- Spreads the light of six colour LEDs, so that a flying ball's team shows from above and from the sides.
- Datum: centre of the deck's top face, z up.
- Under it: a 30 mm round board, 0.8 thick, LEDs at radius 11.3, two screw heads at (0, ±7.5).
- Deck: three slots at 60°, 180° and 300°, each 4.4 mm wide, radius 16 to 18.15. Behind each, a rib's lower edge at z −7.8 is there to grip.
- Rotor blades sweep to within 23.5 mm of the axis, between 2 and 9 mm over the deck.
- Goes on by a push from above, in assembly; 30,000 a year.
- Knocks: a 1.5 m drop inside a cage. Indoors, up to 35 °C.

Milky polycarbonate spreads the light and stands the knocks. A half-sphere shows the colour from above and all round. At 36 mm across, it clears the board by almost 2 mm a side and the blades by 5.5 mm.

The wall is 1.05 mm, and up to 1.2 where eleven faintly raised football panels lie on it.

Three moulded hooks save screws. Each is 4 mm wide and about 1.1 thick, and grips 8 mm below the rim, 0.2 mm past the rib's edge. To pass the slot it bends by its 0.55 mm overlap: 1.5 × 1.1 × 0.55 / 8² = 1.4% strain, which polycarbonate takes for a few fittings. A shorter hook would strain more, inversely with the square of its length: at 5 mm it would be 3.6%.

The mould is a plain two-plate one. The cavity reaches down behind each hook as far as its barb, so the barb needs no slide. The gate is on the rim.

The model, in build123d:

```python
"""Dome."""

from build123d import *

DRAFT = 1
SHUT_DRAFT = 3
DOME_R, DOME_WALL = 18, 1.2
PANEL_R, PANEL_RISE = 16, 0.15  # faintly pillowed football panels
PANELS = [(0, 0)] + [(37.4, 36 + 72 * k) for k in range(5)] + [(63.4, 72 * k) for k in range(5)]
HOOK_W = 4
HOOK_L = 8
BARB = 0.6
HOOK_BEARING = 60
ON_BASE = (Align.CENTER, Align.CENTER, Align.MIN)


def oblong(x0, x1, y0, y1, radius=0):
    with BuildSketch() as plan:
        with Locations(((x0 + x1) / 2, (y0 + y1) / 2)):
            Rectangle(abs(x1 - x0), abs(y1 - y0))
        if radius:
            fillet(plan.vertices(), radius)
    return plan.sketch


def drafted(plan, wide, narrow, draft=DRAFT):
    """The plan, full size at height wide, drawn in by the draft toward height narrow."""
    with BuildPart() as prism:
        extrude(plan, abs(narrow - wide), taper=draft)
    return Pos(0, 0, wide) * (prism.part if narrow > wide else prism.part.mirror(Plane.XY))


def hook_wedge(inner, outer, bottom):
    return drafted(oblong(inner, outer, -HOOK_W / 2, HOOK_W / 2), 0, bottom, SHUT_DRAFT)


inner, outer = DOME_R - DOME_WALL, DOME_R - PANEL_RISE
with BuildPart() as panel:
    with Locations((0, 0, DOME_R - PANEL_R)):
        Sphere(PANEL_R)
    split(bisect_by=Plane.XY.offset(outer - 1.8))
with BuildPart() as hook:
    with BuildSketch(Plane.XZ):
        Polygon((inner, 0), (inner + 0.1, -HOOK_L - 1.8), (DOME_R - 0.1, -HOOK_L - 1.8), (DOME_R + BARB + 0.1, -HOOK_L - 0.4),
                (DOME_R + BARB + 0.1, -HOOK_L), (DOME_R + 0.05, -HOOK_L), (outer, 0), align=None)
    revolve(axis=Axis.Z)
    add(hook_wedge(-DOME_R - 3, -DOME_R + 3, -HOOK_L - 2), mode=Mode.INTERSECT)
with BuildPart() as dome:
    Sphere(outer, arc_size1=0, align=ON_BASE, rotation=(0, 0, 20))
    for tilt, bearing in PANELS:
        add(Rot(0, 0, bearing) * Rot(0, tilt, 0) * panel.part)
    Sphere(inner, rotation=(0, 0, 20), mode=Mode.SUBTRACT)
    with PolarLocations(0, 3, 180 + HOOK_BEARING):
        add(hook.part)

result = dome.part
```
